Design the pin on which the tilting cradle of a 1,000 kg pile turner hinges. Each machine has two, so 40 are needed a year.

Distances run inward from the outer face of the outer lug:
- Outer lug 0 to 20 mm, inner lug 60 to 80 mm, both bored 50.2 mm.
- Between them is a spherical plain bearing with a 50 mm bore and a 35 mm wide inner ring, centred at 40 mm. It takes grease through its bore, at its middle.
- An 8 mm thick keeper plate lies on the outer lug's outer face. Its straight edge is 17 mm from the pin's axis and has to stop the pin from turning and from sliding.
- Radial load up to 57 kN, reversing in direction as the cradle swings through 90°.
- The pin goes in from outside, and greasing must be possible from there.
- Paper dust, two-shift use.

With 57 kN at mid-span and 60 mm between lug centres, the bending moment is at most 57 × 60 / 4 = 855 N m. On a 50 mm pin that is 70 MPa, and double shear adds about 15 MPa. Strength is easy; wear and fit decide. I turn the pin from 42CrMo4, then harden and grind it to 49.98 mm, so that it pushes into the bearing.

It is 101 mm long. It stands 18 mm out of the outer lug, which leaves metal beyond the keeper, and runs 3 mm past the inner lug with a tapered lead for entry. A flat-bottomed slot 8.4 mm wide and 8.6 mm deep takes the 8 mm keeper, so one plate stops both movements and the pin needs no head.

Grease enters at the outer end through an M8 x 1 thread. A 7 mm hole runs in to a 4 mm cross hole at 40 mm, the bearing's middle.

The part in FreeCAD (millimetres):

```python
"""Pivot pin. z = 0 is the outer lug's outer face and z points outward, so the brief's inward distances are negative here."""

import FreeCAD as App
import Part
from FreeCAD import Vector

FAR = Vector(0, 1, 0)
DOWN = Vector(0, 0, -1)
SLIP = 0.02  # taken off a shaft or spigot that is pushed into a bearing or pilot
LUG_T, RIB_T, RIB_GAP = 20, 30, 5
PIVOT_D = 50
KEEPER = (106, 35, 8)
KEEPER_DEPTH = 8
GREASE_WAY = (62, -40)


def rod(d, start, way, length):
    return Part.makeCylinder(d / 2, length, Vector(*start), way)


PIN_HEAD = 18
KEEPER_SLOT = KEEPER[2] + 0.4
PIVOT_SPAN = RIB_T + 2 * (RIB_GAP + LUG_T)


def keeper_pin(d, span):
    r = (d - SLIP) / 2
    shank = Part.makeCylinder(r, span + PIN_HEAD - 1, Vector(0, 0, -span))
    head = Part.makeCone(r, r - 1, 1, Vector(0, 0, PIN_HEAD - 1))
    lead = Part.makeCone(r - 1, r, 3, Vector(0, 0, -span - 3))
    pin = shank.multiFuse([head, lead]).removeSplitter()

    x0 = d / 2 - KEEPER_DEPTH - 0.6
    slot = Part.makeBox(d - x0, 2 * d, KEEPER_SLOT, Vector(x0, -d, -0.2))
    slot = slot.makeFillet(0.5, [e for e in slot.Edges if abs(e.Length - 2 * d) < 1e-6])
    return pin.cut(slot)


part = keeper_pin(PIVOT_D, PIVOT_SPAN)

grease_end = PIN_HEAD - GREASE_WAY[0]
part = part.cut(rod(7, (0, 0, PIN_HEAD), DOWN, GREASE_WAY[0] - 2.1).fuse(
    Part.makeCone(0, 3.5, 2.1, Vector(0, 0, grease_end))))
part = part.cut(rod(8, (0, 0, PIN_HEAD), DOWN, 10))  # M8 x 1 for the nipple
part = part.cut(rod(4, (0, 0, GREASE_WAY[1]), FAR, PIVOT_D))

result = part.removeSplitter()
Part.show(result)
```
